- Job: the seat above each of two sprung castors that steady a driverless stacker.
- Datum: the castor's swivel axis, at the top of its shim pack, 158 mm above the floor. The plate lies on that level.
- The castor is held from below by four M8 x 25 screws at ±40 mm lengthwise and ±52 mm across; 11 mm of each stands above the shims.
- Inboard, a chassis plate's face is 101 mm from the axis; outboard, the body wall's face is 126 mm away. Both run on behind the castor.
- The front skirt turns into the wall with an inside radius of 64 mm, centred 41.5 mm ahead of the axis and 61 mm outboard.
- Worst load: 4.9 kN upward, the castor's own rating.
- 800 a year, for left and right sides.

With walls on both sides, a flat plate can bridge the whole 227 mm and be welded along both edges. I cut it by laser from 10 mm S355, 128 mm long.

The castor pushes 101 mm from one edge and 126 mm from the other, so the moment is 4.9 x 101 x 126 / 227 = 275 N m. Over 128 x 10² / 6 = 2,130 mm³ that is 129 MPa.

The four M8 threads are tapped right through, so the screws grip the full 10 mm and no nuts have to be held inside the body. The outer front corner is cut off by 22 mm, because a square one would run into the skirt's curve. With through threads and no top or bottom, the same piece turned over fits the other side.

The part in CadQuery (millimetres):

```python
"""Castor plate. X runs back from the bumper, Y outboard from midway between chassis plate and body wall, Z up from the floor; the castor's datum is at (212, -12.5, 158)."""

import cadquery as cq

BODY_Y = 400
WALL = 5
SEAM_X = 177
BAY_TOP = 150
CHEEK_Y, PLATE = 156, 12
CASTOR_X = 212
CASTOR_Y = 269
CASTOR_SHIMS, SHIM_T = 4, 2  # one comes out on each side for every 2 mm that the drive tyre wears

CASTOR_SEAT = BAY_TOP + CASTOR_SHIMS * SHIM_T
CASTOR_PLATE_Y = (BODY_Y - WALL + CHEEK_Y + PLATE) / 2

half, x0, x1 = (BODY_Y - WALL - CHEEK_Y - PLATE) / 2, CASTOR_X - 54, CASTOR_X + 74
plate = (
    cq.Workplane("XY", origin=(0, 0, CASTOR_SEAT))
    .polyline([(x0, -half), (x1, -half), (x1, half), (SEAM_X + 3, half), (x0, half - 22)])
    .close()
    .extrude(10)
    # Tapped holes for the castor screws
    .faces(">Z")
    .workplane(origin=(CASTOR_X, CASTOR_Y - CASTOR_PLATE_Y, 0))
    .rarray(2 * 40, 2 * 52, 2, 2)
    .hole(8)
)

result = plate
```
